A 12.5 kg battery, 200 mm wide and 130 mm high, slides forward along a tray inside a patrol robot and has to end against something that also holds its plug. Taking the tray's top, the battery's centre line and its front face as zero, the plug's 60 × 20 mm nose points back at the battery at a height of 50 mm and floats 2 mm every way on two 7.1 mm posts, 86 mm apart; M5 threads under the tray lie 16 mm ahead and 114.5 mm to each side. Other units leave free 29 mm ahead and 128 mm to each side, rubber buffers, braking and slopes press the battery forward with up to 200 N, and 200 robots are built a year.

An angle does both jobs: an upright wall that the battery meets, and a foot on the tray. It is laser cut from 3 mm 5052 with a single bend, so no tool has to be made.

The wall is 246 mm wide and 80 mm high. If the whole 200 N came at its top edge, the bend would see 16 N m, or 43 MPa, well inside what the sheet bears.

The opening for the plug's nose is 65 × 25 mm. It leaves 2.5 mm all round, so the 2 mm float is used up before the nose touches the wall. Two holes beside it hold the posts.

The foot runs forward, away from the battery, and ends 27 mm from the battery's face. Its two screws lie outside the plug and are reached from above.

The model, in FreeCAD:

```python
"""Battery stop. x runs forward from the robot's middle, so the battery's front face lies at x = 39, not at zero; y and z start at the battery's centre line and the tray's top."""

import FreeCAD as App
import Part
from FreeCAD import Vector

SHEET, BEND_R = 3, 4
RAIL_XS = (-290, -110, 55, 290)
BATTERY_X = 39
CASE_SCREW_Y = 114.5
STOP_PLATE = (27, 246, 80)
PLUG_NOSE = (18, 60, 20)
PLUG_Z = 50
PLUG_SCREW_Y = 43
PLUG_FLOAT = 2
POST_D = 7.1
CLEAR = {2: 2.4, 3: 3.4, 4: 4.5, 5: 5.5, 6: 6.6, 8: 9}


def rounded(depth, width, height, radius, centre):
    box = Part.makeBox(depth, width, height, centre - Vector(0, width / 2, height / 2))
    corners = [e for e in box.Edges if e.BoundBox.XLength > depth / 2 and e.BoundBox.YLength < 0.01 and e.BoundBox.ZLength < 0.01]
    return box.makeFillet(radius, corners)


def folded(points, t, r, width):
    """The section of bent sheet: one face runs through the points, and the metal lies to their left."""
    points = [Vector(x, 0, z) for x, z in points]
    ways = [(b - a).normalize() for a, b in zip(points, points[1:])]
    lefts = [Vector(-w.z, 0, w.x) for w in ways]
    other = [p + (m + n) * (t / (1 + m.dot(n))) for p, m, n in zip(points, [lefts[0], *lefts], [*lefts, lefts[-1]])]
    section = Part.Face(Part.makePolygon([*points, *other[::-1], points[0]]))
    section.translate(Vector(0, -width / 2, 0))
    sheet = section.extrude(Vector(0, width, 0))
    for p, q, a, b in zip(points[1:], other[1:], ways, ways[1:]):
        for corner, radius in zip((p, q), (r + t, r) if a.x * b.z - a.z * b.x > 0 else (r, r + t)):
            edge = min(sheet.Edges, key=lambda e: e.CenterOfMass.distanceToPoint(corner))
            sheet = sheet.makeFillet(radius, [edge])
    return sheet


def holes(points, d, depth, direction):
    return [Part.makeCylinder(d / 2, depth, p, direction) for p in points]


STOP_SCREWS = [Vector(RAIL_XS[2], y, SHEET) for y in (-CASE_SCREW_Y, CASE_SCREW_Y)]
PLUG_SCREWS = [Vector(BATTERY_X, y, PLUG_Z) for y in (-PLUG_SCREW_Y, PLUG_SCREW_Y)]

foot, width, height = STOP_PLATE
stop = folded([(BATTERY_X, height), (BATTERY_X, 0), (BATTERY_X + foot, 0)], SHEET, BEND_R, width)
stop = stop.cut(rounded(SHEET, *[size + 2 * PLUG_FLOAT + 1 for size in PLUG_NOSE[1:]], 3, Vector(BATTERY_X, 0, PLUG_Z)))
stop = stop.cut(holes(PLUG_SCREWS, POST_D, SHEET, Vector(1, 0, 0)))
stop = stop.cut(holes(STOP_SCREWS, CLEAR[5], SHEET, Vector(0, 0, -1)))

result = stop.removeSplitter()
Part.show(result)
```
